A bracket in a meter box bears one end of the bypass lever, stops its handle at both ends of travel, and backs and earths the meter's base. Origin: on the box's back wall straight behind the lever's axis, 78 mm right of the meter's centre; x away from the meter, y up, z out.

- Lever: 12 mm rod along x at z 58.5, turning 90 degrees.
- Handle: the same rod, bent square at x 34. It hangs along -y at rest and points along +z when raised; it is straight from 24 to 51 mm from the axis. Someone may lean on it with 150 N at 206 mm, either way.
- Meter: the back of its metal-contacted base is at z 121.5, to be met about 80 mm from the meter's centre, over 80 mm or more of height.
- Wall: M5 studs at x 18, y ±52, earthed.
- Live jaws end 19 mm from the origin on the meter's side, below z 100.
- 20,000 a year.

Bearing, stops and meter rest have to stay true to one another, so they are one stamping of 2.5 mm mild steel, zinc plated so that it also earths the meter.

The upright has a 12.3 mm hole for the lever. Only its top 7 mm spreads into two horns, bent 10 mm inward and reaching y ±43. They follow the round base, and stay above the live jaws.

The foot runs 34 mm outward and turns up again in the handle's plane. A notch in that second wall makes both stops: its level edge at z 52.5 meets the hanging rod's underside, and its upright edge at y 6 meets the raised rod.

Leaning on the handle gives 150 x 0.206 = 31 N m, or about 620 N on the stop 50 mm from the axis. The upright edge is backed by 27 mm of steel at z 80, where it works hardest, and bends there with about 60 MPa, a quarter of the yield. The foot is 120 mm long and spreads this over both studs.

The part in CadQuery (millimetres):

```python
"""Right support."""

import cadquery as cq

SHEET = 1.5
SHAFT_Z = 60
SHAFT_D = 12
HANDLE_X = 112
SUPPORT_X, SUPPORT_T, SUPPORT_H, SUPPORT_W, HORN_TIP, HORN_H = 78, 2.5, 121.5, 38, (-10, 43), 7
RIGHT_FOOT = (HANDLE_X - SUPPORT_X, 60)
FOOT_HOLE_X = 18
GUSSET_H = 45
STOP_H = 112


def strip(points, t, r):
    """Section of a sheet t thick, bent to the left along its middle line with inside radius r."""
    points = [cq.Vector(*p) for p in points]
    runs = [(b - a).normalized() for a, b in zip(points, points[1:])]
    inner, outer = [], []
    for p, a, b in zip(points, [runs[0], *runs], [*runs, runs[-1]]):
        side = cq.Vector(0, 0, 1).cross(a + b) * (t / 2 / (1 + a.dot(b)))
        i, o = p + side, p - side
        if a is b:  # a free end of the sheet
            inner.append((i.x, i.y))
            outer.append((o.x, o.y))
        else:
            inner.append((i.x, i.y, r))
            outer.append((o.x, o.y, r + t))
    return rounded(*outer, *reversed(inner))


def rounded(*corners):
    """Polygon from corners (x, y) or (x, y, radius)."""
    shape = cq.Sketch().polygon([c[:2] for c in (*corners, corners[0])])
    for x, y, r in (c for c in corners if len(c) == 3):
        shape = shape.reset().vertices(cq.selectors.NearestToPointSelector((x, y, 0))).fillet(r)
    return shape.reset()


def mirrored(half):
    """Both halves of a run of corners that is symmetric about x = 0."""
    return [*half, *[(-x, *rest) for x, *rest in reversed(half)]]


def support(half, *foot):
    """Bears the lever, backs the meter's rim and earths its surge contacts."""
    w, (tip_x, tip_y), horn = SUPPORT_W / 2, HORN_TIP, SUPPORT_H - HORN_H
    outline = (
        rounded(*mirrored([(half, 10), (half, 14, 4), (w, GUSSET_H - 5, 8), (w, 75, 40), (w - 6, 102, 15), (w - 1, horn, 2), (2 * tip_y, horn), (2 * tip_y, SUPPORT_H)]))
        .push([(0, SHAFT_Z - SHEET)])
        .circle(SHAFT_D / 2 + 0.15, mode="s")
        .reset()
    )
    base = cq.Workplane("XZ").placeSketch(strip([(0, 10), (0, SUPPORT_T / 2), *foot], SUPPORT_T, SUPPORT_T)).extrude(half, both=True)
    return (
        cq.Workplane("XY", origin=(0, 0, GUSSET_H))
        .placeSketch(strip([(tip_x, -tip_y), (0, -w - 2), (0, w + 2), (tip_x, tip_y)], SUPPORT_T, 4))
        .extrude(SUPPORT_H - GUSSET_H)
        .union(cq.Workplane("XY").box(SUPPORT_T, 2 * half, GUSSET_H, centered=(True, True, False)))
        .intersect(cq.Workplane("YZ").placeSketch(outline).extrude(w, both=True))
        .union(base)
        .copyWorkplane(cq.Workplane("XY", origin=(0, 0, SUPPORT_T)))
        .pushPoints([(FOOT_HOLE_X, half - 8), (FOOT_HOLE_X, 8 - half)])
        .hole(2 * 2.75)
    )


(reach, half), r = RIGHT_FOOT, SHAFT_D / 2
rest = SHAFT_Z - SHEET - r
# the edges of the notch stop the handle, down and up
stop = (
    cq.Workplane("YZ", origin=(reach, 0, 0))
    .placeSketch(rounded((half, 10), (half, 20, 8), (r + 12, STOP_H, 4), (r, STOP_H, 2), (r, rest, 3), (-half, rest, 4), (-half, 10)))
    .extrude(SUPPORT_T / 2, both=True)
)

result = support(half, (reach, SUPPORT_T / 2), (reach, 10)).union(stop)
```
